The conveyor's tall stand has legs in two lengths, and this is the upper one, 400 a year, carrying up to 600 N. It stands on a lower leg 56 mm square; a joining bar 16 mm wide, 50 mm deep and 200 mm long sits half in each, with an M6 screw through the outer wall 20 mm above the joint. A bracket must clamp to its outer face at any height from 85 to 394 mm above the joint, by M6 screws 17 mm either side of the centre line into loose bars 12 mm wide, 8 mm thick and 50 mm tall, which go in from the top. A cover is screwed on the top end.

The bracket has to clamp at any height, which rows of holes can't offer. T-slots can, so the leg is an extrusion in 6063-T6, sawn to length, drilled, tapped and anodised.

The section is 56 square with 2.8 walls. Two slots lie 17 either side of centre, with 7 mouths and chambers 12.4 wide and 9 deep for the clamping bars. The opposite face has the same pair, so the section is symmetrical. The chambers' inner walls stand 16.8 apart and guide the 16 joining bar, so it needs no machined pocket.

The highest bracket position is 394, and half a clamping bar adds 25, which gives the length of 419.

Two screw ports in the section, 20 either side of centre, are tapped M6 at the top for the cover. One 6.6 hole near the bottom takes the joining screw.

The model, in CadQuery:

```python
"""Upper leg. z is the height above the floor, with the joint at 656; the outer face is at -Y."""

import cadquery as cq

CLEAR = {5: 5.5, 6: 6.6, 8: 9}
CORE = {5: 4.2, 6: 5, 8: 6.8}
BAR_T = 8
LEG, LEG_WALL, LEG_R, PORTS, LEG_SLOT, LEG_SLOT_W = 56, 2.8, 6, 20, 17, 7
LEG_BAR_W = 12
LEG_WEB = 2.4
TALL_TOP = 1075
SPLICE = 656

LEG_PORTS = [(-PORTS, 0), (PORTS, 0)]

low = SPLICE
high = TALL_TOP
length = high - low


def section():
    return cq.Workplane("XY", origin=(0, 0, low))


def strips(x0, x1, y0, y1):
    """The same strip in all four quadrants, over the length of the leg."""
    return section().rarray(x0 + x1, y0 + y1, 2, 2).rect(x1 - x0, y1 - y0).extrude(length)


bore = LEG - 2 * LEG_WALL
piece = section().rect(LEG, LEG).extrude(length).edges("|Z").fillet(LEG_R)
piece = piece.cut(section().rect(bore, bore).extrude(length).edges("|Z").fillet(LEG_R - LEG_WALL))

# screw ports, tied to the walls
rib = LEG / 2 - PORTS
piece = piece.union(
    section().pushPoints([(-PORTS - rib / 2, 0), (PORTS + rib / 2, 0)]).rect(rib, 12).extrude(length)
)
piece = piece.union(section().pushPoints(LEG_PORTS).circle(14 / 2).extrude(length))
piece = piece.cut(section().pushPoints(LEG_PORTS).circle(CORE[6] / 2).extrude(length))

# two T-slots in each of two faces; their walls guide the splice bar
lip, deep, half = LEG / 2 - LEG_WALL, BAR_T + 1, LEG_BAR_W / 2 + 0.2
piece = (
    piece.union(strips(LEG_SLOT - half - LEG_WEB, LEG / 2 - 2, lip - deep - LEG_WEB, lip))
    .cut(strips(LEG_SLOT - half, LEG_SLOT + half, lip - deep, lip))
    .cut(strips(LEG_SLOT - LEG_SLOT_W / 2, LEG_SLOT + LEG_SLOT_W / 2, lip, LEG / 2))
)

# tapped ends of the ports
piece = piece.cut(
    cq.Workplane("XY", origin=(0, 0, TALL_TOP)).pushPoints(LEG_PORTS).circle(6 / 2).extrude(-20)
)

# splice screw, in one wall
piece = piece.cut(
    cq.Workplane("XZ", origin=(0, -LEG / 2, SPLICE + PORTS)).circle(CLEAR[6] / 2).extrude(-LEG_WALL)
)

result = piece
```
